This is the middle body of an air-cooled servo motor, 6,000 a year. It holds the wound stator, carries its heat outward and joins two end shields. Datum: the shaft axis and the rear shield's joint face, z = 0.

- Front shield's joint face at z = 225. Both shields have a 150 mm recess 6.5 mm deep, sealed by a 147 x 2 O-ring, and four M8 screws on a 165 mm circle at 45°. One 4 mm dowel per end, 91.5 mm from the axis: front at 315°, rear at 225°.
- Outline flush with the shields: 155 mm square, corners chamfered 17.5 mm.
- Steel stator, 140.1 mm across, from z = 40 to 216. It must stay gripped under 90 N m when 100 K hotter.
- On top, a connector with four M4 screws on a 72 mm square centred at z = 46.5; a 22 mm lead opening at z = 26.5; an M4 earth screw at z = 17, 16 mm aside; two M6 locating screws at z = 53 and 73, 6 mm to the other side.
- Coolant splash, IP65.

The section is constant from end to end, so I extrude it in 6063-T6, saw it and machine only the joints, the stator's seat and the holes. Eight hollows lighten the corners and leave solid metal round the M8 threads, which are 18 mm deep.

The extruded bore is 138 mm. Boring the seat to 140 mm from the front stops at z = 40 and leaves a 1 mm shoulder that sets the stator's place. The wall there is 7.5 mm at the flats.

The seat is held to T7, 0.107 to 0.147 mm under nominal. Against a 140.1 mm stator this gives 0.21 to 0.25 mm of grip. At 100 K hotter, aluminium outgrows steel by 0.15 mm, so it still holds. Heating to 160 °C opens the bore by 0.45 mm for assembly.

Each end has a 6 mm spigot of 149.93 mm with the O-ring groove in it. The groove leaves 1.5 mm for the 2 mm cord, a squeeze of 25%. The lead opening's edge is chamfered.

CAD program (CadQuery, mm):

```python
"""Stator housing, built along Z from its rear joint face, with Y up.

Negative places along the shaft count from the motor's mounting face, 60 mm ahead of the front joint face; less REAR_X they give z.
"""

from math import cos, radians, sin, tan
import cadquery as cq

FRAME, CORNER = 155, 17.5
HALF = FRAME / 2
FRONT_L = 60
HOUSING_L = 225
REAR_X = -FRONT_L - HOUSING_L
LEAD = 0.5  # lead-in chamfers
TAP_DRILL = {2.5: 2.05, 3: 2.5, 4: 3.3, 5: 4.2, 6: 5, 8: 6.8, 12: 10.2}
DRILL_POINT = 140
BOLT_CIRCLE = 165
REGISTER_D = 150
REGISTER_PLAY = 0.07
REGISTER_L = 6
RING_BORE = 147
RING_GROOVE_W = 2.7
RING_AT = 2.5
SHIELD_THREAD, SHIELD_HOLE = 18, 22
DOWEL_D = 4
DOWEL_R = 91.5
DOWEL_IN = 6
EXTRUDED_BORE = 138
VOID = [(41, 73.5, 1.5), (57, 73.5, 1.5), (60, 70, 1.5), (51.5, 65, 3), (49, 59, 1.5), (41, 65, 1.5)]  # eight hollows of the profile
STACK_L = 176
STACK_FRONT = -69
STACK_REAR = STACK_FRONT - STACK_L
STATOR_D = 140
KEY_Y = -6
KEY_X = (-232, -212)
PHASE_RING_X = {name: STACK_REAR - 4.5 * k for k, name in enumerate(("star", "W", "U", "V"), 1)}
FOOT_HOLES = 72
FOOT_X = -238.5
FOOT_THREAD = 9
LEAD_HOLE_X = PHASE_RING_X["U"]
LEAD_HOLE_D = 22
EARTH_AT = (-268, 16)


def polar(r, angle):
    return (r * cos(radians(angle)), r * sin(radians(angle)))


DIAGONALS = (45, 135, 225, 315)
CORNER_SCREWS = [polar(BOLT_CIRCLE / 2, a) for a in DIAGONALS]
FRONT_DOWEL, REAR_DOWEL = polar(DOWEL_R, 315), polar(DOWEL_R, 225)
FOOT_SCREWS = [(FOOT_X + i * FOOT_HOLES / 2, j * FOOT_HOLES / 2) for i in (-1, 1) for j in (-1, 1)]


def turned(points):
    """(radius, z) points, revolved about Z."""
    return cq.Workplane("XZ").polyline(points).close().revolve(360, (0, 0, 0), (0, 1, 0))


def closed(points, r=0):
    """Closes a turned contour onto the radius r."""
    return [(r, points[0][1]), *points, (r, points[-1][1])]


def blind_hole(d, depth, thread=0):
    """A drilled hole down from z = 0; if tapped, at its major diameter for that length."""
    r = (TAP_DRILL[d] if thread else d) / 2
    mouth = [(d / 2, 0), (d / 2, -thread), (r, -thread)] if thread else [(r, 0)]
    return turned([(0, 0), *mouth, (r, -depth), (0, -depth - r / tan(radians(DRILL_POINT / 2)))])


def holes(face, points, hole):
    """Copies of a hole, sunk into a face at the points."""
    return face.pushPoints(points).eachpoint(lambda loc: hole.val().moved(loc), useLocalCoordinates=True)


def spigot_cut(z, way):
    """A spigot of the housing, from its end to the shoulder z."""
    r, end = (REGISTER_D - REGISTER_PLAY) / 2, z + way * REGISTER_L
    return [(r - LEAD, end), (r, end - way * LEAD), (r, z)]


HOUSING_END = HOUSING_L + REGISTER_L
STATOR_SEAT_CUT = [(STATOR_D / 2 + LEAD, HOUSING_END), (STATOR_D / 2, HOUSING_END - 2 * LEAD), (STATOR_D / 2, STACK_REAR - REAR_X)]
FOOT_HOLE, DOWEL_HOLE = FOOT_THREAD + 2, DOWEL_IN + 1.5

# the faces to drill, each looking outwards
FRONT = cq.Workplane("XY", origin=(0, 0, HOUSING_L))
REAR = cq.Workplane("YX")  # takes (y, x)
TOP = cq.Workplane("ZX", origin=(0, HALF, -REAR_X))  # takes (place along the shaft, x)

# extruded profile
housing = (
    cq.Workplane("XY", origin=(0, 0, -REGISTER_L))
    .rect(FRAME, FRAME)
    .extrude(HOUSING_L + 2 * REGISTER_L)
    .edges("|Z")
    .chamfer(CORNER)
    .faces(">Z")
    .workplane(origin=(0, 0, HOUSING_END))
    .hole(EXTRUDED_BORE)
)
hollow = (
    cq.Workplane("XY", origin=(0, 0, -REGISTER_L))
    .polyline([p[:2] for p in VOID])
    .close()
    .extrude(HOUSING_L + 2 * REGISTER_L)
)
for x, y, radius in VOID:
    hollow = hollow.edges(cq.selectors.NearestToPointSelector((x, y, HOUSING_L / 2))).fillet(radius)
hollows = hollow.mirror((1, -1, 0), union=True).mirror("YZ", union=True).mirror("XZ", union=True)
housing = housing.cut(hollows)

# spigots with their ring grooves, and the stator's seat
for z, way in ((0, -1), (HOUSING_L, 1)):
    groove = (
        cq.Workplane("XY", origin=(0, 0, z + way * RING_AT))
        .circle(FRAME / 2)
        .circle(RING_BORE / 2)
        .extrude(RING_GROOVE_W / 2, both=True)
    )
    housing = housing.cut(turned(closed(spigot_cut(z, way), FRAME))).cut(groove)
housing = housing.cut(turned(closed(STATOR_SEAT_CUT)))

# shield screws and dowels
shield_hole = blind_hole(8, SHIELD_HOLE, SHIELD_THREAD)
dowel_hole = blind_hole(DOWEL_D, DOWEL_HOLE)
housing = (
    housing.cut(holes(FRONT, CORNER_SCREWS, shield_hole))
    .cut(holes(REAR, [(y, x) for x, y in CORNER_SCREWS], shield_hole))
    .cut(holes(FRONT, [FRONT_DOWEL], dowel_hole))
    .cut(holes(REAR, [REAR_DOWEL[::-1]], dowel_hole))
)

# holes in the top
housing = housing.cut(holes(TOP, FOOT_SCREWS, blind_hole(4, FOOT_HOLE, FOOT_THREAD)))
for place, d in ((EARTH_AT, 4), *(((x, KEY_Y), 6) for x in KEY_X)):
    housing = housing.cut(TOP.pushPoints([place]).circle(d / 2).extrude(-20))
lead_hole = turned(closed([(LEAD_HOLE_D / 2 + LEAD, 0), (LEAD_HOLE_D / 2, -LEAD), (LEAD_HOLE_D / 2, -20)]))
housing = housing.cut(holes(TOP, [(LEAD_HOLE_X, 0)], lead_hole))

result = housing
```
